A 65 mm tool hose hangs beside a robot's column. Its lower clamp needs a support on the column's shoulder.

Datum is the centre of a milled pad, 22 × 68 mm, with two M8 threads 44 mm apart along its length. The hose runs square to the pad's face, 96 mm to one side of the datum across the pad's short direction.

The clamp is a plastic block, 36 mm long along the hose and 116 mm wide. Its flat back looks toward the pad's centre line from 34 mm away. It has two M8 threads 76 mm apart, and its middle lies about 31 mm out from the pad's face.

Assume the moving hose tugs with up to 200 N in any direction. The hall is dry and dusty. All four screws must be reachable with a hexagon key. We need 300 a year.

Pad and clamp stand square to each other, so a simple angle joins them. It is laser cut from 6.35 mm mild steel, bent once and powder coated all over.

The flange on the pad is 68 mm wide and 45 mm long. The worst tug is along the hose, 96 mm from the pad's screws: 200 × 96 = 19.2 N m. Across the two 9 mm holes, 50 mm of steel is left, with a section modulus of 50 × 6.35² / 6 = 336 mm³. The stress is 57 MPa, well below the steel's 235.

The other leg is 100 mm wide, which leaves 12 mm from each clamp screw's centre to the edge. It stands 49 mm out from the pad and backs 32 of the clamp's 36 mm with flat steel. The inner bend radius is 10 mm, and all screw heads sit on flat metal beyond it.

The model, in FreeCAD:

```python
"""Lower hose bracket.

The origin is the middle of the clamp's flat back. x runs along the hose, away from the pad, and z toward the pad's centre line.
The datum, the centre of the pad, lies at (-30.7, 0, 34).
"""

import math
import FreeCAD as App
import Part
from FreeCAD import Vector

STRAP = 6.35
STRAP_BEND = 10
CLEAR = {3: 3.4, 4: 4.5, 5: 5.5, 6: 6.6, 8: 9, 10: 11, 12: 13.5, 14: 15.5, 16: 17.5}
HOLDER_T = 36


def low_bracket():
    """From the shoulder's far rim to the lower hose holder."""
    out, root, half = 2 * STRAP + HOLDER_T / 2, STRAP + STRAP_BEND, 50
    bend_x = root - out

    # the underside of the base is z = 0
    base = Part.makeBox(HOLDER_T / 2 - bend_x, 2 * half, STRAP, Vector(bend_x, -half, 0))
    corners = [e for e in base.Edges
               if abs(e.Length - STRAP) < 1e-4 and abs(e.CenterOfMass.x - HOLDER_T / 2) < 1e-4]
    base = base.makeFillet(4, corners)

    # the bend and the wall, drawn in section and extruded along y
    span, top = 34, 45

    def point(x, z):
        return Vector(x, -span, z)

    def mid_bend(r):
        return point(bend_x - r * math.cos(math.radians(45)), root - r * math.sin(math.radians(45)))

    section = Part.Wire([
        Part.Arc(point(bend_x, 0), mid_bend(root), point(-out, root)).toShape(),
        Part.LineSegment(point(-out, root), point(-out, top)).toShape(),
        Part.LineSegment(point(-out, top), point(-out + STRAP, top)).toShape(),
        Part.LineSegment(point(-out + STRAP, top), point(-out + STRAP, root)).toShape(),
        Part.Arc(point(-out + STRAP, root), mid_bend(STRAP_BEND), point(bend_x, STRAP)).toShape(),
        Part.LineSegment(point(bend_x, STRAP), point(bend_x, 0)).toShape(),
    ])
    flange = Part.Face(section).extrude(Vector(0, 2 * span, 0))
    corners = [e for e in flange.Edges
               if abs(e.Length - STRAP) < 1e-4 and abs(e.CenterOfMass.z - top) < 1e-4]
    flange = flange.makeFillet(9, corners)

    holes = []
    for way in (1, -1):
        # to the shoulder's pad
        holes.append(Part.makeCylinder(CLEAR[8] / 2, STRAP + 2, Vector(-out - 1, way * 22, 34), Vector(1, 0, 0)))
        # to the hose holder
        holes.append(Part.makeCylinder(CLEAR[8] / 2, STRAP + 2, Vector(0, way * 38, -1)))

    return base.fuse(flange).removeSplitter().cut(holes)


result = low_bracket()
Part.show(result)
```
